This shaft takes torque from a gearbox to the drive wheel of a warehouse robot and carries the wheel. Datum: the inboard face of the inner bearing, z outboard.

- Bearings: two 6004 (20 × 42 × 12) at z = 0 to 12 and 27 to 39, with a loose spacer between their inner rings.
- Gearbox: hollow output, bore 14, from z = −51 to −12, keyway for a 5 × 5 key.
- Wheel: bore 20 H7 from z = 45 to 70, keyway for a 6 × 6 key, and a loose spacer against the outer bearing. The tread's middle is at z = 36.
- An M8 screw at the wheel's end must clamp wheel, spacers and inner rings together. The wheel has to come off in a depot.
- Torque: 22.8 N m peak when driving and 28.2 when braking, both ways. Radial load: 1,240 N. Side load in corners: 750 N at the tread, 80 mm from the axis.
- 400 a year.

Cornering bends the wheel's end most: 750 N × 80 mm is 60 N m, or 76 MPa at 20 mm diameter. Torque decides at the 14 mm tail in the gearbox. With a keyway 3 mm deep about 11 mm of core is left: 16 × 28,200 / (π × 11³) = 108 MPa in shear, which C45 carries without hardening.

It is turned from bar. A collar, 26 mm across and 6 mm long, gives the inner bearing something to be clamped against. From there the journal is ground to k5 for both bearings, with a 2 mm run-out at the collar for the grinding wheel. Beyond z = 39 the diameter drops just below 20 mm, so the drive wheel slides on and off by hand.

The shaft ends at z = 69.5, half a millimetre inside the wheel's bore. The end screw therefore clamps the wheel and not the shaft's end. Both keyways face the same way and are milled in one set-up.

The model, in build123d:

```python
"""Axle."""

from build123d import *

WHEEL_W = 50
WHEEL_X = 235
HUB_X = WHEEL_X - WHEEL_W / 2
HUB_L = 59
AXLE_D, AXLE_TAIL_D, AXLE_TAIL_X, COLLAR_D, COLLAR_L = 20, 14, 150, 26, 6
JOURNAL_D, RUN_OUT_D, RUN_OUT_L = AXLE_D + 0.01, 19.5, 2  # ground to k5, with a run-out for the wheel
WHEEL_KEY = 6
WHEEL_KEY_L = 20
WHEEL_KEY_SUNK = 3.5
WHEEL_KEY_X = 256
TAIL_KEY = 5
TAIL_KEY_L = 25
TAIL_KEY_SUNK = 3
TAIL_KEY_X = 167
KEY_GRIP = 0.03  # keyways in the shaft are P9
BEARING_W = 12
BEARING_XS = (199, 226)
AXLE_END_X = HUB_X + HUB_L - 0.5  # short of the hub's face, so that the end screw clamps the stack
END_TAP, END_DRILL_D, END_DRILL = 18, 6.8, 22  # M8 in a shaft's end: thread depth, tap drill and its depth


def turned(*profile):
    """Half section (radius, z) of a round piece."""
    with BuildSketch(Plane.XZ) as section:
        Polygon(*profile, align=None)
    return section.sketch


def axle_profile():
    """The axle's outside from its tail to the wheel's end, with z = 0 at the collar's face."""
    tail, collar, journal, seat = AXLE_TAIL_D / 2 - 0.01, COLLAR_D / 2, JOURNAL_D / 2, AXLE_D / 2 - 0.015
    start, step, end = AXLE_TAIL_X - BEARING_XS[0], BEARING_XS[1] + BEARING_W - BEARING_XS[0], AXLE_END_X - BEARING_XS[0]
    return [(tail - 1, start), (tail, start + 1), (tail, -COLLAR_L - 1), (tail + 1, -COLLAR_L), (collar, -COLLAR_L), (collar, 0),
            (RUN_OUT_D / 2, 0), (RUN_OUT_D / 2, RUN_OUT_L), (journal, RUN_OUT_L), (journal, step), (seat, step + 1), (seat, end - 1), (seat - 1, end)]


KEYWAYS = [(AXLE_D / 2, WHEEL_KEY - KEY_GRIP, WHEEL_KEY_L, WHEEL_KEY_SUNK, WHEEL_KEY_X - BEARING_XS[0]),
           (AXLE_TAIL_D / 2, TAIL_KEY - KEY_GRIP, TAIL_KEY_L, TAIL_KEY_SUNK, TAIL_KEY_X - BEARING_XS[0])]

outside = axle_profile()
start, end = outside[0][1], outside[-1][1]
with BuildPart() as axle:
    revolve(turned((0, start), *outside, (0, end)))
    with Locations((0, 0, end)):
        CounterBoreHole(END_DRILL_D / 2, 8 / 2, END_TAP, END_DRILL)  # M8
    for radius, width, length, sunk, z in KEYWAYS:
        with BuildSketch(Plane.YZ.offset(radius - sunk)):
            with Locations((0, z)):
                SlotOverall(length, width, rotation=90)
        extrude(amount=width, mode=Mode.SUBTRACT)

result = axle.part
```
